Please design the rear arm of a camera quadcopter. It carries one motor and is clamped at its root between two flat plates. Plan datum: craft centre line x = 0, y toward the tail.

- Motor axis at (124.5, 99.5): four M3 screws on a 19 mm circle, at 45 degrees to the arm. The motor's foot reaches 10.4 mm to each side of the arm's line, and a 5.7 mm screw head dips 0.4 mm below it at the centre.
- M3 clamping screws at (34.9, 6.7), (6.5, -24.5) and (15.25, -30.75). The plates begin 121.5 mm inward from the motor.
- The opposite arm meets it at x = 0, the front arm at y = -46.

The motor pulls up with 20 N at full throttle. One piece must serve left and right. The shop can't work carbon fibre. Outdoors, -10 to 40 C; 6,000 a year.

The arm is a cantilever with 20 N at its end, and it has to be light. I rout it from 6 mm phenolic laminate. A flat piece with plain through holes can be turned over for the other side.

The shank is 12 mm wide. At the outer clamping screw, 129 mm from the motor, a 3.3 mm hole leaves 8.7 mm: 20 x 129 / 52.2 mm³ = 49 MPa, about half of what the laminate bears. At 4 mm thick it would be 110 MPa. The end still rises about 8 mm at full thrust, which has to be tested in flight.

The end widens to 20.8 mm to carry the motor foot, with an 8 mm window for the screw head. The root spreads into a broad tongue round the two inner screws, and stops 0.1 mm short of each neighbour's line so that the roots never jam.

The part in CadQuery (millimetres):

```python
"""Rear arm, in its own coordinates: the motor axis is at the origin, x points outward along the arm, and z = 0 is the underside."""

import math
import cadquery as cq

M3_CLEAR = 3.3
ARM_T = 6
REAR = dict(motor=(124.5, 99.5), heading=46, lobe=121.5)
ARM_W, ROOT_X, ROOT_GAP = 12, 22, 0.2  # the roots meet under the stack
PAD = [(-16, -6, 8), (-8, -10.4, 4), (11, -10.4, 4.5), (12.5, 0, 5), (19, 5, 2.5), (19, 10.4, 2.5), (-8, 10.4, 4), (-16, 6, 8)]
MOTOR_PCD, SHAFT_WINDOW = 19, 8  # the 19 x 19 M3 motor pattern, measured through the centre
MOTOR_HOLES = [(MOTOR_PCD / 2 * math.cos(a), MOTOR_PCD / 2 * math.sin(a)) for a in map(math.radians, (45, 135, 225, 315))]
LOBE_SCREW = 7.5
ROOT_SCREW = (6.5, -24.5)
STACK_Y, STACK_PITCH = -46, 30.5  # the 30.5 x 30.5 stack pattern
STACK_SCREW = (STACK_PITCH / 2, STACK_Y + STACK_PITCH / 2)

HEADING = math.radians(REAR["heading"])
ARM_PLANE = cq.Plane(
    origin=(*REAR["motor"], 0),
    xDir=(math.cos(HEADING), math.sin(HEADING), 0),
    normal=(0, 0, 1),
)


def rounded(corners):
    """A closed outline from corners (x, y, radius)."""
    points, arcs = [cq.Vector(x, y) for x, y, _ in corners], []
    for k, (_, _, radius) in enumerate(corners):
        here = points[k]
        back = (points[k - 1] - here).normalized()
        on = (points[(k + 1) % len(points)] - here).normalized()
        half = back.getAngle(on) / 2
        reach, bulge = radius / math.tan(half), radius / math.sin(half) - radius
        arcs.append((here + back * reach, here + (back + on).normalized() * bulge, here + on * reach))
    outline = cq.Workplane("XY").moveTo(arcs[-1][2].x, arcs[-1][2].y)
    for start, middle, end in arcs:
        outline = outline.lineTo(start.x, start.y).threePointArc((middle.x, middle.y), (end.x, end.y))
    return outline.close()


def edge(x, side):
    """The point at x on the arm's rear (1) or front (-1) edge."""
    p = ARM_PLANE.toWorldCoords((0, side * ARM_W / 2, 0))
    return x, p.y + (x - p.x) * math.tan(HEADING)


def on_arm(corner):
    """A place in plan, in the arm's own coordinates."""
    p = ARM_PLANE.toLocalCoords(cq.Vector(corner[0], corner[1], 0))
    return p.x, p.y, *corner[2:]


x, y = ROOT_GAP / 2, STACK_Y + ROOT_GAP / 2
root = [(*edge(x, 1), 1), (x, y, 1), (ROOT_X, y, 1), (*edge(ROOT_X, -1), 10)]
holes = [(-REAR["lobe"] - LOBE_SCREW, 0), on_arm(ROOT_SCREW), on_arm(STACK_SCREW)]

result = (
    rounded(PAD + [on_arm(c) for c in root])
    .extrude(ARM_T)
    .faces(">Z")
    .workplane(origin=(0, 0, 0))
    .pushPoints(MOTOR_HOLES + holes)
    .hole(M3_CLEAR)
    .pushPoints([(0, 0)])
    .hole(SHAFT_WINDOW)
)
```
